- Closes the top of a robot vacuum's filter box, and is what the user grips to lift the box out of the dust bin.
- Datum: the box's rim, z = 0; y rearward from the bin's front face.
- Box: 112.8 wide, y 2.1 to 63.1, walls 1.6, rear corners rounded 5.4. Its hollow nose, 85 wide, reaches forward to y 0 and is open at the top; the lid closes it too.
- The bin's roof has an opening 115.6 wide, from the front face to y 64.5, with a rebate from z 1 to 2, 118.4 wide, to y 65.9. The box must hang in that rebate, flush.
- The robot's shell passes at z 2.4.
- Air flows beneath, over a floor at z −9.7.
- Lifting takes up to 20 N. The box's nose slides in a dovetail at the front wall, so a pull far behind it jams.
- 2 kPa of suction below the lid. Stays on the box for life.
- 60,000 needed yearly.

Nothing may stand above the roof, so the grip has to be sunk. A hollow of 34 × 16, 6 deep, is split by an upright web 2 thick, which thumb and finger pinch. It lies 13.7 behind the front face, close to the dovetail, so the pull is nearly in line with the friction there.

The cup round the hollow is 37 × 19 and ends at z −5.6. That leaves 4.1 for the air below it, and the full height on both sides.

The plate has two steps of 1 mm. The lower, 115.2 wide, drops into the opening. The upper, 118 wide, rests in the rebate and carries the box and about 15 N of suction.

It is moulded in ABS and welded to the box, with a lip 1 high inside the walls to place it. The gate is on the underside of the plate, beside the cup. On top, a mark standing 0.5 proud would catch on the shell, which passes only 0.4 above.

The model, in build123d:

```python
"""Filter box lid, drawn in its place in the robot: z up from the floor, y forward.
The box's rim lies at z = 70.8 and the bin's front face at y = -49.8."""

import math
from build123d import *

WALL, THIN_WALL, RIB = 2, 1.6, 1.2
DRAFT = 0.6
THIN_COVE = THIN_WALL / 2
RUN = 0.2
BIN_FRONT = -49.8
BIN_X = 85
BIN_CORNER = 25
BIN_R = 160.4
BIN_RIM = 70.8
BIN_TOP = 72.8
FILTER_X = 53
FILTER_Y = (-109.5, -65.5)
TAPE_GAP = 1.4
GRIP, GRIP_DEPTH = (0, -63.5), 6  # close behind the nose, so that the box lifts without jamming


def block(x0, x1, y0, y1, r=0):
    with BuildSketch() as shape:
        with Locations(((x0 + x1) / 2, (y0 + y1) / 2)):
            RectangleRounded(abs(x1 - x0), abs(y1 - y0), r) if r else Rectangle(abs(x1 - x0), abs(y1 - y0))
    return shape.sketch


def discs(d, *at):
    with BuildSketch() as shape:
        with Locations(*(at or [(0, 0)])):
            Circle(d / 2)
    return shape.sketch


def slot(length, width, at=(0, 0)):
    with BuildSketch() as shape:
        with Locations(at):
            SlotOverall(length, width)
    return shape.sketch


def outline(*corners):
    """A polygon through (x, y), or (x, y, radius) where the corner is rounded."""
    points = [c[:2] for c in corners]
    clockwise = sum(a[0] * b[1] - b[0] * a[1] for a, b in zip(points, points[1:] + points[:1])) < 0
    with BuildSketch() as shape:
        Polygon(*(points[::-1] if clockwise else points), align=None)
        for x, y, r in (c for c in corners if len(c) == 3):
            fillet(shape.vertices().sort_by_distance((x, y, 0))[0], r)
    return shape.sketch


def eased(sketch, r):
    """The sketch with its sharp corners rounded."""
    def corners(face):
        edges = face.outer_wire().order_edges()
        return [face.vertices().sort_by_distance(a @ 1)[0] for a, b in zip(edges, edges[1:] + edges[:1]) if (a % 1).get_angle(b % 0) > 1]
    return Sketch([face.fillet_2d(r, corners(face)) for face in sketch.faces()])


def prism(sketch, z0, z1, draft=DRAFT, on=Plane.XY):
    """The sketch drawn from z0 to z1, its sides leaning in toward z1."""
    solids = []
    for face in sketch.faces():
        solid = Solid.extrude(Pos(0, 0, z0) * face, (0, 0, z1 - z0))
        if draft:
            sides = [f for f in solid.faces() if abs(f.normal_at().Z) < 0.5]
            solid = solid.draft(sides, Plane((0, 0, z0), z_dir=(0, 0, z1 - z0)), draft)
        solids.append(on.location * solid)
    return solids


def pad(sketch, z0, z1, draft=DRAFT, on=Plane.XY):
    add(prism(sketch, z0, z1, draft, on))


def pocket(sketch, z0, z1, draft=DRAFT, on=Plane.XY):
    add(prism(sketch, z0, z1, draft, on), mode=Mode.SUBTRACT)


def bin_outline(inset=0):
    front, side, cut = BIN_FRONT - inset, BIN_X - inset, BIN_CORNER - inset * (2 - math.sqrt(2))
    r = 6 - inset
    return outline((side - cut, front, r), (side, front - cut, r), (side, -180), (-side, -180), (-side, front - cut, r), (cut - side, front, r)) & discs(2 * (BIN_R - inset))


BOX_FRONT, BOX_WALL = BIN_FRONT - WALL - 0.1, TAPE_GAP + WALL  # the filter box at its rim: its front, and how far it stands round the filter
FLANGE_Z = BIN_TOP - 1


def box_outline(grow=0, front=None):
    """Round at the rear, and square where it meets the bin's front wall."""
    x, rear, r = FILTER_X + BOX_WALL + grow, FILTER_Y[0] - BOX_WALL - grow, 2 + BOX_WALL + grow
    front = BOX_FRONT + grow if front is None else front
    return outline((-x, rear, r), (x, rear, r), (x, front), (-x, front))


with BuildPart() as lid:
    pad(box_outline(TAPE_GAP - RUN, 0) & bin_outline(), BIN_RIM, FLANGE_Z, 0)
    pad(box_outline(TAPE_GAP + RIB, 0) & bin_outline(), FLANGE_Z, BIN_TOP, 0)
    pad(eased(box_outline(-THIN_WALL - 0.1), THIN_COVE) - box_outline(-THIN_WALL - 1.2), BIN_RIM, BIN_RIM - 1, 0)  # locates it for welding
    pad(slot(37, 19, GRIP), BIN_RIM, BIN_TOP - GRIP_DEPTH - THIN_WALL)
    pocket(slot(34, 16, GRIP) - block(-1, 1, -150, 0), BIN_TOP, BIN_TOP - GRIP_DEPTH)  # finger grip

result = lid.part
```
